Between the crank and the forearm of a palletizing robot runs a push-pull rod, 1,100 mm from pivot to pivot. The eyes are designed, and get their bearing seats after welding; design the bar between them.

Datum: the rod's axis, from one eye's shoulder to the other's. The shoulders are 940 mm apart, flat, 46 mm wide and 40 mm thick. Each eye has a pilot 12 mm long in its middle, which we turn to suit your piece, and is welded on. The eyes' bearings let the rod tilt, so treat both ends as pinned.

At full drive torque the rod carries 26 kN, in push as well as pull, reversing every cycle. Near the ends of travel other links pass close by: stay within 25 mm of the axis. Indoor use, 200 a year.

The welds decide the shape, because the load reverses. Push alone would ask for a tube, since a long pinned bar buckles before it crushes.

A tube of 40 × 5 would buckle at π² × 210,000 × 85,900 / 1,100² = 147 kN, 5.7 times the load. But from push to pull the stress in its 550 mm² swings by 52,000 / 550 = 95 MPa, while a weld round so thin a tube bears a swing of about 50 MPa for two million cycles. It would crack after some 2,000,000 × (50 / 95)³ = 290,000, or 20 days at ten a minute.

So the bar is solid, 40 mm square, with its corners cut to 48 mm across. The stress in its 1,527 mm² swings by only 52,000 / 1,527 = 34 MPa, and it buckles at π² × 210,000 × 189,400 / 1,100² = 324 kN, 12 times the load. It weighs 11 kg, 7 more than the tube. The 40 mm matches the eyes' thickness, and the corners stay within 24.4 mm of the axis.

A square end would leave no ledge or groove for a weld where bar and eye are both 40 mm. Each end is therefore bevelled at 45° from two sides, down to a root of 2 mm. The bevels open across the shoulders' 46 mm, which leaves the weld a ledge of 3 mm on each side. The weld goes through the whole bar: one side is welded, the root is gouged out from the other, and that side is welded too. Ground smooth into bar and eye and tested by ultrasound, it bears a swing of about 80 MPa for two million cycles and about 59 MPa without end, 1.7 times what it sees.

S355 square bar welds well; at this thickness it is preheated to about 100 °C. The eyes' pilots would lie in the root of the weld, so please turn them off flush with the shoulders. Bar and eyes, all 40 mm thick, are lined up on a flat table against stops. Pivot distance is set afterwards, when the eyes are bored with the rod welded up.

The part in FreeCAD (millimetres):

```python
"""Drive rod."""

import FreeCAD as App
import Part
from FreeCAD import Vector

ARM_LENGTH = 1100
DRIVE_ROD_W = 40  # square, as thick as the eyes
DRIVE_ROD_CORNERS = 48  # across the cut corners, which keeps them clear of the passing links
WELD_ROOT = 2  # what the bevels leave of each end
DRIVE_EYE_TIP = 80


DRIVE_ROD_L = ARM_LENGTH - 2 * DRIVE_EYE_TIP
root = WELD_ROOT / 2
wide = DRIVE_ROD_W  # the bevels' outline reaches out past the bar
low = 0
high = DRIVE_ROD_L

rod = Part.makeBox(DRIVE_ROD_W, DRIVE_ROD_W, DRIVE_ROD_L,
                   Vector(-DRIVE_ROD_W / 2, -DRIVE_ROD_W / 2, 0))
corners = Part.makeBox(DRIVE_ROD_CORNERS, DRIVE_ROD_CORNERS, DRIVE_ROD_L,
                       Vector(-DRIVE_ROD_CORNERS / 2, -DRIVE_ROD_CORNERS / 2, 0))
rod = rod.common(corners.rotated(Vector(0, 0, 0), Vector(0, 0, 1), 45))

# Bevels of 45 degrees for a weld through the whole bar; y runs along the shoulders' 46 mm
outline = [(-root, low), (root, low), (wide, low + wide - root), (wide, high - wide + root),
           (root, high), (-root, high), (-wide, high - wide + root), (-wide, low + wide - root)]
points = [Vector(-wide, y, z) for y, z in outline]
bevels = Part.Face(Part.makePolygon(points + points[:1])).extrude(Vector(2 * wide, 0, 0))
rod = rod.common(bevels).removeSplitter()

result = rod
Part.show(result)
```
